- Carries a whole upright muffler on a tractor's exhaust elbow and leads the gas into it.
- Datum: the pipe's mouth, at the bottom.
- Elbow spigot inside the mouth: 46 mm across at 0, tapering to 44 mm at 60 mm. An M6 bolt in its side, centred anywhere from 13 to 20 mm, must stop lifting and turning.
- The body's cap has a collar of 50.4 mm bore, from 248 to 261.5 mm.
- Inside the body, a tube of 50.4 mm bore slips over the pipe's end from 270 mm. Its first holes start at 302 mm and must stay open.
- Loads: 5.5 kg of weight; 160 N sideways at 550 mm in a jolt; 200 N sideways at 1,040 mm from a hand.
- Gas: 0.06 kg/s, up to 650 °C. Visible, and must stay bright.
- 3,000 a year.

Two neighbours want a 50 mm outside, while the spigot wants a bore tapering from 46 to 44 mm. Stock 50 × 3 mm tube in stainless 430 gives both by turning, with no forming die. The price is weight and a 44 mm bore all the way up.

The seat keeps a 1.5 mm wall over its 60 mm and returns to full diameter through an 8 mm shoulder. Its top is the weakest section, with a modulus of 2,360 mm³. The hand's push gives 200 × 980 / 2,360 ≈ 83 MPa there.

A milled slot, 15 × 6.8 mm and centred 16.6 mm from the mouth, takes the bolt anywhere from 12.1 to 21.1 mm. The bolt's tightened head must hold the pipe down, since the slot alone allows some lift. The slot breaks through one side only. The pipe is 285 mm long, which gives the inner tube a 15 mm lap for its weld and leaves the holes clear.

CAD program (CadQuery, mm):

```python
"""Inlet pipe."""

import cadquery as cq

T = 1.5  # the usual sheet and tube wall
PIPE_R = 25
INLET_L = 285
INLET_T = 3
MOUTH_R, SEAT_L, SHOULDER_L = 24.5, 60, 8  # the taper bore, 46 at its mouth, seats on the tractor's exhaust elbow
SLOT_L, SLOT_W, SLOT_AT = 15, 6.8, 16.6

bore = PIPE_R - INLET_T
pipe = (
    cq.Workplane("XZ")
    .polyline([
        (MOUTH_R, 0),
        (bore + T, SEAT_L),
        (PIPE_R, SEAT_L + SHOULDER_L),
        (PIPE_R, INLET_L),
        (bore, INLET_L),
        (bore, SEAT_L),
        (MOUTH_R - T, 0),
    ])
    .close()
    .revolve(360, (0, 0, 0), (0, 1, 0))
)
slot = (
    cq.Workplane("YZ")
    .center(0, SLOT_AT)
    .slot2D(SLOT_L, SLOT_W, 90)
    .extrude(PIPE_R + T)
)

result = pipe.cut(slot)
```
